This is the outer half of the housing of a small indoor geared motor unit, 3,000 a year; from the motor's axis in the unit's mid-plane (x toward the output, y up, z outward, mm) it closes on the other half at z = 0 and, behind x = 12, on a motor band of 18 mm radius at z = 8, with the 32 mm motor and its wires reaching z = 14. It steadies 2 mm gear pins at (18.2, −10), ending at z = 14, and at (27.2, −16), (38.4, −16) and (49.2, −16), ending at z = 10, and carries a 7.3 mm output journal at (64, −16) under up to 70 N, with a 24 mm disc turning beyond z = 4.3, its back sunk to z = 6.5 over a 10.1 mm circle round the journal. Screws of 1.7 mm enter at (19.8, 0.2), (20.9, −25), (52, −7), (52, −25), (−16, 12) and (−9.8, −17.2), and 4.8 mm building pins fit at x = 40, 48, 56 on y = 0, z = 0 and at x = −8, 0, 8 on y = −24, z = 8. Round the screws at (20.9, −25), (52, −7) and (52, −25) the other half has 3.4 mm spigots that stand 0.9 mm past z = 0. The band's socket block reaches back to x = −32 between y = −7.4 and 11, and its catch window at (−25.5, −3.6) on z = 8 is to be covered.

The shell follows what lies under it: a drum of 18 mm radius over the motor, a lower cheek, a neck over the gears and a thin nose behind the disc. ABS at 1.2 mm wall moulds this in one shot, and 0.6 mm radii in the inside corners ease the steps.

The output runs in a bush moulded on the nose, 7.5 mm bore and 3.75 mm long. Its 0.3 mm lead-in leaves 3.45 mm to bear on the 7.3 mm journal. At 70 N the pressure is 70 / (7.3 × 3.45) = 2.8 MPa, modest for a greased plastic bearing. The nose face is at z = 3.8, 0.5 mm clear of the disc.

Four gear pins have to enter as the unit closes: the one at x = 49.2 with 7.5 mm to go, the one at x = 18.2 with 6 mm, and the other two together with 2 mm. Their bores are 2.14 mm with 0.4 mm lead-ins, so the shell drops over them. Screw heads sit in 3.4 mm recesses on seats at z = 9.5.

The upper lug is half a beam thick and meets its other half at z = 0. The lower lug is a full beam, 7.8 mm.

The part in FreeCAD (millimetres):

```python
"""Near shell. The shell on the screws' side."""

import math

import FreeCAD as App
import Part
from FreeCAD import Vector

PITCH = 8
BEAM_W, BEAM_H = 7.4, 7.8
BORE, CBORE, CBORE_H = 4.9, 6.2, 0.8
LIP_ROOM = 0.2  # behind a lip or barb that has clicked in; in a pin hole, a chamfer at both ends gives it and leads the pin in
POCKET_W, POCKET_GAP, POCKET_H, POCKET_DRAFT = 5.2, 0.9, 3, 1  # waisted coring between two holes
LEAD_IN = 0.3
DRAFT, SHUT_OFF = 0.6, 3  # degrees on walls, and where steel shuts on steel
WALL = 1.2
HUB_X, HUB_Y = 8 * PITCH, -2 * PITCH
DRUM_R, DRUM_EDGE = 18, 1.5
CORNER_R = WALL / 2  # on the shells' edges, and in the corners between their walls
DRUM_Z, CHEEK_Z, NECK_Z, NOSE_Z, BAND_Z = 19, 15, 11.2, 3.8, 8  # half widths
NECK_R, NECK_END, RECESS_R = 11.6, 58, 12.3
BELLY_Y, BACK_X, BULGE_R, BAND_END = -19.9, -20, 9.8, 12
CHEEK = [(BACK_X, 1), (BACK_X, -15), (-15, BELLY_Y), (40, BELLY_Y, BULGE_R), (13, 12.3), (0, 1, 1)]  # the last corner is inside the drum
NECK_ROOT = [(12.8, HUB_Y + NECK_R), (12.8, BELLY_Y + 0.3), (19.5, HUB_Y - NECK_R)]
TAB_BOX, TAB_Z, TAB_R, TAB_EDGE = (-30, -11, -19, 1), 10.5, 4, 1.8
LOWER_LUG = [(PITCH * k, -3 * PITCH) for k in (-1, 0, 1)]
LUG_WEB = (-14.4, 11.2)  # joins the lower lug to the belly
LUG_POCKET = [(-13.4, -20.9), (-12.1, -23.2), (-10.4, -20.9)]
UPPER_LUG = [(HUB_X - PITCH * k, 0) for k in (3, 2, 1)]
SHORT_SCREWS = [(19.8, 0.2), (20.9, -25), (52, HUB_Y + 9), (52, HUB_Y - 9)]
LONG_SCREWS = [(-16, 12), (-9.8, -17.2)]
EAR_R, EAR_Z, SEAT_Z = 2.5, 14, 9.5
SCREW_HEAD_HOLE = 3.4
SCREW_HOLE = 1.9
SCREW_BOSS_D = 3.4
HEAD_BOSS_D = 5.2
BEARING_D = 7.5
BEARING_BOSS_D = 9.5
BEARING_Z = 6.35
PINION_2, WHEEL_2 = (9, 0.6, 0.35), (27, 0.6, -0.35)
PINION_3, WHEEL_3 = (10, 0.75, 0.35), (20, 0.75, -0.35)
PINION_4, LAST_IDLER, OUTPUT = (10, 0.9, 0.3), (13, 0.9, 0.1), (20, 0.9, -0.1)
PIN_BOSS_D = 4
PIN_LOOSE = 2.14
PIN_LEAD_IN = 0.4
STAGE_4 = (-2.3, 2.3)
END_PLAY, PIN_END = 0.2, 10
WHEEL_1_Y = -10


def polar(r, angle, about=(0, 0)):
    return about[0] + r * math.cos(math.radians(angle)), about[1] + r * math.sin(math.radians(angle))


def heading(a, b):
    return math.degrees(math.atan2(b[1] - a[1], b[0] - a[0]))


def centres(a, b):
    """Centre distance of two gears."""
    return a[1] * ((a[0] + b[0]) / 2 + a[2] + b[2])


OUTPUT_AT = (HUB_X, HUB_Y)
LAST_IDLER_AT = (HUB_X - centres(OUTPUT, LAST_IDLER), HUB_Y)
WHEEL_3_AT = (LAST_IDLER_AT[0] - centres(LAST_IDLER, PINION_4), HUB_Y)
WHEEL_2_AT = (WHEEL_3_AT[0] - centres(WHEEL_3, PINION_3), HUB_Y)
WHEEL_1_AT = (WHEEL_2_AT[0] - math.sqrt(centres(WHEEL_2, PINION_2) ** 2 - (WHEEL_1_Y - HUB_Y) ** 2), WHEEL_1_Y)


def lean(height, angle=DRAFT):
    """How far a drafted wall leans over that height."""
    return abs(height) * math.tan(math.radians(angle))


def rectangle(x0, y0, x1, y1):
    return [(x0, y0), (x1, y0), (x1, y1), (x0, y1)]


def slot(middle, end, r):
    """The corners of a slot, from its middle and the centre of one end."""
    m = Vector(middle[0], middle[1], 0)
    u = (Vector(end[0], end[1], 0) - m)
    along = u * (1 + r / u.Length)
    across = Vector(-u.y, u.x, 0) * (r / u.Length)
    return [(p.x, p.y, r) for p in (m - along - across, m + along - across, m + along + across, m - along + across)]


def outline(corners, z, inset=0):
    """A closed wire at height z, so far inside its corners: (x, y) or (x, y, radius), counterclockwise."""
    bends = []
    for k, (x, y, *r) in enumerate(corners):
        last, following = corners[k - 1], corners[(k + 1) % len(corners)]
        before = Vector(x - last[0], y - last[1], 0).normalize()
        after = Vector(following[0] - x, following[1] - y, 0).normalize()
        n1, n2 = Vector(-before.y, before.x, 0), Vector(-after.y, after.x, 0)
        corner = Vector(x, y, z) + (n1 + n2) * (inset / (1 + n1.dot(n2)))
        if r:
            side = 1 if before.cross(after).z > 0 else -1  # -1 in a hollow corner
            radius = r[0] - side * inset
            reach = radius * math.tan(before.getAngle(after) / 2)
            start, end = corner - before * reach, corner + after * reach
            centre = start + n1 * (side * radius)
            bends.append((start, centre + (corner - centre).normalize() * radius, end))
        else:
            bends.append((corner, None, corner))
    edges = []
    for k, (start, middle, end) in enumerate(bends):
        if (start - bends[k - 1][2]).Length > 1e-6:
            edges.append(Part.LineSegment(bends[k - 1][2], start).toShape())
        if middle is not None:
            edges.append(Part.Arc(start, middle, end).toShape())
    return Part.Wire(edges)


def frustum(corners, z0, z1, taper=DRAFT, inset=0):
    """A drafted block that narrows from z0 to z1."""
    wires = [outline(corners, z0, inset), outline(corners, z1, inset + lean(z1 - z0, taper))]
    return Part.makeLoft(wires, True, True).removeSplitter()


def prism(points):
    """A profile in x and z, extruded along y past both sides of the part."""
    corners = [Vector(x, -HUB_X, z) for x, z in points]
    return Part.Face(Part.makePolygon(corners + corners[:1])).extrude(Vector(0, 2 * HUB_X, 0))


def pin_bores(shape, points, middle=0, d=BORE):
    """Feature: standard pin holes along z, counterbored and chamfered at both ends."""
    seat = BEAM_H / 2 - CBORE_H
    half = [(0, BEAM_H / 2), (CBORE / 2, BEAM_H / 2), (CBORE / 2 - lean(CBORE_H), seat), (d / 2 + LIP_ROOM, seat), (d / 2, seat - LIP_ROOM)]
    profile = [*half, (d / 2 - lean(seat), 0), *((r, -z) for r, z in half[::-1]), half[0]]
    face = Part.Face(Part.makePolygon([Vector(r, 0, z) for r, z in profile]))
    bore = face.revolve(Vector(0, 0, 0), Vector(0, 0, 1), 360)
    return shape.cut([bore.translated(Vector(x, y, middle)) for x, y in points])


def waists(shape, points, z):
    """Feature: the waisted pockets between the holes of a beam, down from its face z."""
    r = (PITCH - POCKET_GAP) / 2
    rims = [
        Part.makeCone(r, r + lean(POCKET_H, POCKET_DRAFT), POCKET_H, Vector(x, y, z), Vector(0, 0, -1))
        for x, y in points
    ]
    pockets = []
    for a, b in zip(points, points[1:]):
        x, y = (a[0] + b[0]) / 2, a[1]
        block = rectangle(x - PITCH / 6, y - POCKET_W / 2, x + PITCH / 6, y + POCKET_W / 2)
        pockets.append(frustum(block, z, z - POCKET_H, POCKET_DRAFT).cut(rims))
    for pocket in pockets:
        shape = shape.cut(pocket)
    return shape


def lead_ins(shape, points, d, z, size=LEAD_IN):
    """Feature: chamfers at the mouths of round holes that open downward at z."""
    return shape.cut([Part.makeCone(d / 2 + size, d / 2 - size, 2 * size, Vector(x, y, z)) for x, y in points])


def level_edges(shape, z):
    """Those of the edges that lie at that height."""
    found = []
    for edge in shape.Edges:
        first, last = edge.FirstParameter, edge.LastParameter
        if all(abs(edge.valueAt(t).z - z) < 0.001 for t in (first, (first + last) / 2, last)):
            found.append(edge)
    return found


def fuse_filleted(shape, body, z, r):
    """Joins a body to the shape and fillets the new edges at height z."""
    old = Part.makeCompound(shape.Edges + body.Edges)
    joined = shape.fuse(body).removeSplitter()
    foot = []
    for edge in level_edges(joined, z):
        middle = edge.valueAt((edge.FirstParameter + edge.LastParameter) / 2)
        if old.distToShape(Part.Vertex(middle))[0] > 0.001:
            foot.append(edge)
    return joined.makeFillet(r, foot)


def drafted_pins(points, d, z0, z1):
    """Round pins, d wide at z0 and wider at z1."""
    return [
        Part.makeCone(d / 2, d / 2 + lean(z1 - z0), abs(z1 - z0), Vector(x, y, z0), Vector(0, 0, z1 - z0))
        for x, y in points
    ]


def bosses(shape, points, d, z0, z1):
    """Feature: drafted bosses with their tips at z0 and their roots at z1."""
    return shape.fuse(drafted_pins(points, d, z0, z1)).removeSplitter()


def bores(shape, points, d, z0, z1):
    """Feature: cored holes with their ends at z0, opening toward z1."""
    return shape.cut(drafted_pins(points, d, z0, z1))


def shell_form(inset):
    """The stepped body of a shell, so far inside its skin. Wherever two of its walls meet, the inside corner is rounded."""
    drum_z, nose_z, neck_z, cheek_z = DRUM_Z - inset, NOSE_Z - inset, NECK_Z - inset, CHEEK_Z - inset
    drum = Part.makeCone(DRUM_R - inset, DRUM_R - inset - lean(drum_z), drum_z)
    drum = drum.makeFillet(max(DRUM_EDGE - inset, CORNER_R), level_edges(drum, drum_z))

    # The raised part of a shell, over the first wheel
    cheek = frustum(CHEEK, 0, cheek_z, inset=inset)
    cheek = cheek.makeFillet(CORNER_R, level_edges(cheek, cheek_z))

    neck = [*NECK_ROOT, (HUB_X + NECK_R, HUB_Y - NECK_R, NECK_R), (HUB_X + NECK_R, HUB_Y + NECK_R, NECK_R)]
    form = frustum(neck, 0, neck_z, inset=inset)
    if not inset:
        form = form.makeFillet(CORNER_R, level_edges(form, neck_z))
    form = bores(form, [OUTPUT_AT], 2 * (RECESS_R + inset), nose_z, DRUM_Z)
    step = [(NECK_END - inset, nose_z), (2 * HUB_X, nose_z), (2 * HUB_X, DRUM_Z), (NECK_END - inset - 0.3, DRUM_Z)]
    form = form.cut(prism(step)).removeSplitter()
    nose = sorted(level_edges(form, nose_z), key=lambda edge: edge.CenterOfMass.x)
    if inset:
        form = form.makeFillet(CORNER_R, level_edges(form, neck_z) + nose[1:])
    else:
        form = form.makeFillet(CORNER_R, nose[:3])
    for body, foot in ((cheek, neck_z), (drum, cheek_z)):
        if inset:
            form = form.fuse(body).removeSplitter()
        else:
            form = fuse_filleted(form, body, foot, CORNER_R)
    return form


def band_zone():
    """Where the motor band stands between the two shells."""
    end = BAND_END + lean(BAND_Z, SHUT_OFF)
    return prism([(-HUB_X, -BAND_Z), (BAND_END, -BAND_Z), (end, 0), (BAND_END, BAND_Z), (-HUB_X, BAND_Z)])


def lower_lug():
    (x0, y), _, (x1, _) = LOWER_LUG
    top, r = BAND_Z + BEAM_H / 2, BEAM_W / 2 - 0.2
    corners = [
        (-15, BELLY_Y - 0.1),
        (x0 - 2.6, y - BEAM_W / 2, r),
        (x1 + BEAM_W / 2, y - BEAM_W / 2, r),
        (x1 + BEAM_W / 2, BELLY_Y - 0.1),
    ]
    lug = waists(frustum(corners, BAND_Z, top), LOWER_LUG, top)
    lug = lug.fuse(lug.mirror(Vector(0, 0, BAND_Z), Vector(0, 0, 1))).removeSplitter()
    web = rectangle(LUG_WEB[0], BELLY_Y - 0.5, LUG_WEB[1], BELLY_Y + 0.5)
    lug = lug.fuse(frustum(web, BAND_Z, top)).removeSplitter()
    lug = lug.cut(frustum(LUG_POCKET, top, top - 2, POCKET_DRAFT))
    return pin_bores(lug, LOWER_LUG, BAND_Z)


def upper_lug():
    """Half of the beam on the neck."""
    r = BEAM_W / 2
    x0, x1, foot = UPPER_LUG[0][0] - r, UPPER_LUG[-1][0] + r, HUB_Y + NECK_R - 0.8
    lug = frustum([(x0, foot), (x1, foot), (x1, r, r), (x0, r, r)], 0, BEAM_H / 2)
    lug = waists(lug, UPPER_LUG, BEAM_H / 2)
    return pin_bores(lug, UPPER_LUG)


def lug_root(shape, x0, x1, wall_y, z, side):
    """Feature: the fillet from x0 to x1 in which a lug's face z meets a drafted wall; side is the lug's, along y."""
    y, reach = wall_y - side * lean(z), CORNER_R - 0.02
    size, length = CORNER_R + 0.1, x1 - x0 - 0.2
    corner = Vector(x0 + 0.1, y + side * reach / 3 - size / 2, z + reach / 3 - size / 2)
    root = Part.makeBox(length, size, size, corner)
    root = root.cut(Part.makeCylinder(CORNER_R, length, Vector(x0 + 0.1, y + side * reach, z + reach), Vector(1, 0, 0)))
    return shape.fuse(root).removeSplitter()


def socket_tab():
    """A shell's cover over the socket block."""
    x0, y0, x1, y1 = TAB_BOX
    tab = frustum([(x0, y0), (x1, y0), (x1, y1 - 0.2), (x0, y1 - 0.2, TAB_R)], BAND_Z, TAB_Z, SHUT_OFF)
    edge = min(level_edges(tab, TAB_Z), key=lambda edge: edge.CenterOfMass.y)
    return tab.makeFillet(TAB_EDGE, [edge])


def bare_shell():
    """What the two shells have in common, open toward -z."""
    shell = shell_form(0)
    shell = shell.fuse(socket_tab()).removeSplitter()
    # ear for the top screw
    ear = slot(polar(DRUM_R + 0.5, heading((0, 0), LONG_SCREWS[0])), LONG_SCREWS[0], EAR_R)
    shell = shell.fuse(frustum(ear, BAND_Z, EAR_Z)).removeSplitter()
    shell = shell.fuse(upper_lug()).removeSplitter()
    shell = lug_root(shell, UPPER_LUG[0][0] - BEAM_W / 2, NECK_END, HUB_Y + NECK_R, BEAM_H / 2, 1)
    shell = shell.cut(shell_form(WALL))
    shell = shell.cut(band_zone()).removeSplitter()
    shell = shell.fuse(lower_lug()).removeSplitter()
    shell = lug_root(shell, *LUG_WEB, BELLY_Y, BAND_Z + BEAM_H / 2, -1)
    bearing = drafted_pins([OUTPUT_AT], BEARING_BOSS_D, BEARING_Z, NOSE_Z - 0.3)[0]
    shell = fuse_filleted(shell, bearing, NOSE_Z, CORNER_R / 2)
    shell = shell.cut(Part.makeCylinder(BEARING_D / 2, NECK_Z, Vector(HUB_X, HUB_Y, 0)))
    return lead_ins(shell, [OUTPUT_AT], BEARING_D, NOSE_Z - WALL)


shell = bare_shell()
shell = bosses(shell, SHORT_SCREWS[:1], HEAD_BOSS_D, 0, CHEEK_Z - 0.9)
shell = bosses(shell, SHORT_SCREWS[1:], SCREW_BOSS_D + WALL, 0, NECK_Z - 0.9)
shell = bosses(shell, LONG_SCREWS[1:], HEAD_BOSS_D, BAND_Z, CHEEK_Z - 0.9)
shell = bosses(shell, [WHEEL_1_AT], PIN_BOSS_D, BAND_Z, CHEEK_Z - 0.6)
shell = bosses(shell, [WHEEL_2_AT, WHEEL_3_AT], PIN_BOSS_D, BAND_Z, NECK_Z - 0.6)
shell = bosses(shell, [LAST_IDLER_AT], PIN_BOSS_D, STAGE_4[1] + END_PLAY, NECK_Z - 0.6)
shell = bores(shell, SHORT_SCREWS + LONG_SCREWS, SCREW_HEAD_HOLE, SEAT_Z, CHEEK_Z + CORNER_R)
shell = bores(shell, SHORT_SCREWS + LONG_SCREWS, SCREW_HOLE, SEAT_Z, 0)
shell = bores(shell, SHORT_SCREWS[1:], SCREW_BOSS_D + 0.1, 1, 0)  # seats for the far shell's spigots
shell = bores(shell, [WHEEL_2_AT, WHEEL_3_AT, LAST_IDLER_AT], PIN_LOOSE, PIN_END + 0.1, 0)
shell = bores(shell, [WHEEL_1_AT], PIN_LOOSE, CHEEK_Z - 0.9, 0)
shell = lead_ins(shell, [WHEEL_1_AT, WHEEL_2_AT, WHEEL_3_AT], PIN_LOOSE, BAND_Z, PIN_LEAD_IN)
shell = lead_ins(shell, [LAST_IDLER_AT], PIN_LOOSE, STAGE_4[1] + END_PLAY, PIN_LEAD_IN)

result = shell.removeSplitter()
Part.show(result)
```
